We need a closure for the underside of a laboratory incubator's plinth. Mains wiring runs in there, and no finger may reach it from below.

Datum: x from the cabinet's middle, y from its back, z = 0 at the underside of two steel rails. The rails lie at x = 338 to 384 on either side and y = 29 to 526, flat underneath but for a rounded outer edge. They are welded into a steel case that is painted as a unit. Removable strips close the plinth's back and front, and their flanges, x = -353 to 353, reach in to y = 16 and y = 544.

Four M10 levelling feet pass through at x = ±358, y = 47 and 508. Their load goes into the rails. An earth wire ends on an M4 press-in stud at x = 120, y = 60. The next surface below is at z = -28. The piece carries only itself. Dry room, 2,000 a year.

This is a guard, not a structural piece, so it is a flat sheet of 1 mm galvanised steel. It is laser cut, spot welded under the rails and painted with the case.

Without its corner tabs it measures 760 x 524 mm. That leaves 2 mm to the flange of each removable strip, too little for a finger. At the four corners, past the flanges' ends, a plain rectangle would leave gaps of about 16 x 31 mm. A finger fits through them, so the sheet has a tab at each corner, x = 355 to 380 on either side, that runs out to y = 4 at the back and y = 556 at the front. That leaves 4 mm at most. At the sides the sheet laps 42 mm under each rail, which gives room for the welds.

The free span between the rails is 676 mm. Under its own weight the sheet sags about 2.5 mm if the welds hold its edges level, and 12 mm if they could tilt. Both fit in the 27 mm below it, but the front and back edges sag too, and 12 mm there would let a finger in past the flanges. The welds, with the lap bearing on the rails, hold the edges level. The gaps then open only to about 3 mm, so it needs no ribs or folds.

The four 12 mm holes leave 1 mm round the M10 feet, so the feet never bear on the sheet. A 4 mm hole takes the earth stud.

The part in CadQuery (millimetres):

```python
"""Bottom plate. Here z = 0 is the floor, and the rails' underside is at z = 100."""

import cadquery as cq

T = 1
HALF = 385
DEPTH = 560
BOTTOM = 100
FOOT_X = 358
FOOT_Y = (47, 508)
CASE_EARTH = (120, 60)
TAB_X = (355, 380)  # corner tabs, past the ends of the strips' flanges
TAB_END = 4  # from the cabinet's back or front to the end of a tab

FEET = [(s * FOOT_X, y) for s in (1, -1) for y in FOOT_Y]
TABS = [(s * sum(TAB_X) / 2, DEPTH / 2) for s in (1, -1)]  # one bar on each side makes both its tabs

result = (
    cq.Workplane("XY", origin=(0, 0, BOTTOM - T))
    .moveTo(0, DEPTH / 2)
    .rect(2 * (HALF - 5), DEPTH - 2 * 18)
    .extrude(T)
    .pushPoints(TABS)
    .rect(TAB_X[1] - TAB_X[0], DEPTH - 2 * TAB_END)
    .extrude(T)
    .pushPoints(FEET)
    .circle(12 / 2)
    .cutBlind(T)
    .pushPoints([CASE_EARTH])
    .circle(4 / 2)
    .cutBlind(T)
)
```
